Under a free-standing painting machine, one part must tie the pedestal to its legs.

Datum: the centre of the pedestal's foot face.
- Pedestal: 120 square, with M8 threads in its foot at (±40, ±40).
- Legs: two side by side on each of its four faces, middles at ±40, each 40 wide and 80 high. They start 60 from the centre. Their undersides are flush with the foot face, and each has a slot for M8 nuts along its middle.
- Worst load: the machine rests on two feet, 400 N up on each pair of legs, 405 from the centre.
- The floor is 55 below. Keep 20 free, screw heads included.

Paint drips on it. We need 120 a year.

The foot's force bends a pair of legs upward: 400 N × 0.345 m = 138 N m at the pedestal's face. The leg tops press on the pedestal and the undersides pull away, with 138 / 0.08 = 1,725 N. A flat tie underneath takes that in plain tension.

I cut it by laser from 6 mm 6061. Beside the 80 mm centre hole, 120 × 6 = 720 mm² remain, so the stress is only 2.4 MPa and strength doesn't set the thickness.

Twelve 9 mm holes take M8 screws: four into the pedestal, and eight into the leg slots, 85 from the centre. There each nut sits 25 mm inside the leg and each hole 15 mm from the plate's edge. The plate is 200 across, with its corners cut off. With 8 mm screw heads it hangs 14 mm down, which leaves 41 to the floor.

The model, in build123d:

```python
"""Sole plate. Its underside lies at z = 0; its top, at z = 6, meets the pedestal's foot face."""

from functools import cache
from build123d import *

X, Y, Z = Vector(1, 0, 0), Vector(0, 1, 0), Vector(0, 0, 1)
CUT = Mode.SUBTRACT
CLEAR = {3: 3.4, 4: 4.5, 5: 5.5, 6: 6.6, 8: 9}
GRID = 40
PEDESTAL_CORES = [(x, y) for x in (-GRID, GRID) for y in (-GRID, GRID)]
SOLE_T, SOLE_REACH = 6, 100
SOLE_HOLES = [(85, -GRID), (85, GRID)]


def level(points, z):
    return [(x, y, z) for x, y in points]


def aim(point, way=Z, x=None):
    """A place at point, with its z along way."""
    return Location(Plane(origin=point, z_dir=way, x_dir=x if x is not None else Y if abs(way.X) > 0.1 else X))


def rods(points, way, d, length, mode=Mode.ADD, end=None):
    """Cylinders from each point along way; with end, cones to that diameter."""
    foot = (Align.CENTER, Align.CENTER, Align.MIN)
    with Locations(*[aim(p, way) for p in points]):
        if end is None:
            Cylinder(d / 2, length, align=foot, mode=mode)
        else:
            add(Solid.make_cone(d / 2, end / 2, length), mode=mode)


def disc(d, z0, z1, mode=Mode.ADD):
    rods([(0, 0, z0)], Z, d, z1 - z0, mode)


def outline(corners, radius=0, plane=Plane.XY):
    """A polygon as a sketch, with all its corners rounded by radius."""
    turning = sum(a[0] * b[1] - a[1] * b[0] for a, b in zip(corners, corners[1:] + corners[:1]))
    with BuildSketch(plane) as sketch:
        Polygon(*(corners if turning > 0 else corners[::-1]), align=None)
        if radius:
            fillet(sketch.vertices(), radius)
    return sketch.sketch


@cache
def make_sole_plate():
    with BuildPart() as part:
        corners = [Vector(SOLE_REACH, y).rotate(Axis.Z, a) for a in (0, 90, 180, 270) for y in (-55, 55)]
        extrude(outline([(p.X, p.Y) for p in corners], 5), SOLE_T)
        rods([Vector(*p).rotate(Axis.Z, a) for a in (0, 90, 180, 270) for p in SOLE_HOLES] + level(PEDESTAL_CORES, 0), Z, CLEAR[8], SOLE_T, CUT)
        disc(80, 0, SOLE_T, CUT)
    return part.part


result = make_sole_plate()
```
